- Guides the spring and pusher that feed staples in a stapler's magazine, and stops the pusher when the magazine is opened.
- Datum: rear face of the head's rear tab; distances run forward.
- The tab is 2 mm thick, with an M3 thread. It can be reached with tools only from behind.
- Pusher: a 0.6 mm steel plate with a 3.3 mm hole. Its front face travels from 74 to 174 mm and must stop there.
- Spring: 4.5 mm inside, 200 mm long when free, between tab and pusher; 6 N at most.
- All this runs inside a rail 9.6 mm wide, which slides away forward, so the front end has no other support.
- The setting must not work loose in 100,000 strokes. 40,000 a year.

With 6 N at most, stiffness matters more than strength. A 3 mm steel rod held only at the tab sags 0.07 mm under its own 0.09 N (0.09 x 172³ / (8 x 210,000 x 4)), so it needs no front support. It also leaves the spring 0.75 mm of room all round.

A 5 mm head, 1.5 mm thick, stops the pusher, whose 3.3 mm hole can't pass it. The rod is 178 mm long under the head. The last 8 mm are threaded M3, which covers the tab and a lock nut behind it.

The rod can be turned only from behind, so the tail beyond the thread is reduced to 2.4 mm and has a 0.4 mm screwdriver slot. The screwdriver also holds the rod while the nut is locked.

The head is formed cold on C10C wire and the thread is rolled, with no turning. Zinc plating is enough indoors.

The part in CadQuery (millimetres):

```python
"""Pusher rod.

Z = 0 is the underside of its head, and Z runs rearward.
The brief's datum, the tab's rear face, lies at Z = 174.
"""

import cadquery as cq

WIRE = 0.8
WIRE_T = 0.6
STAPLES = 120
SLOT = 0.45
STRIP_END = SLOT + (STAPLES - 1) * WIRE
HEAD_END = 184
PUSHER_L = 15
PUSHER_TRAVEL = 100
ROD_START = STRIP_END + PUSHER_L - WIRE_T - PUSHER_TRAVEL
ROD_L = HEAD_END + 4 - ROD_START
ROD_HEAD = (5, 1.5)
ROD_TAIL = (2.4, 1.2)
ROD_SLOT = (0.4, 0.8)

rod = (
    cq.Workplane("XY")
    .circle(ROD_HEAD[0] / 2)
    .extrude(-ROD_HEAD[1])
    .faces(">Z")
    .workplane()
    .circle(1.5)
    .extrude(ROD_L)
    .faces(">Z")
    .workplane()
    .circle(ROD_TAIL[0] / 2)
    .extrude(ROD_TAIL[1])
    .faces(">Z")
    .workplane()
    .rect(4, ROD_SLOT[0])
    .cutBlind(-ROD_SLOT[1])
)

result = rod
```
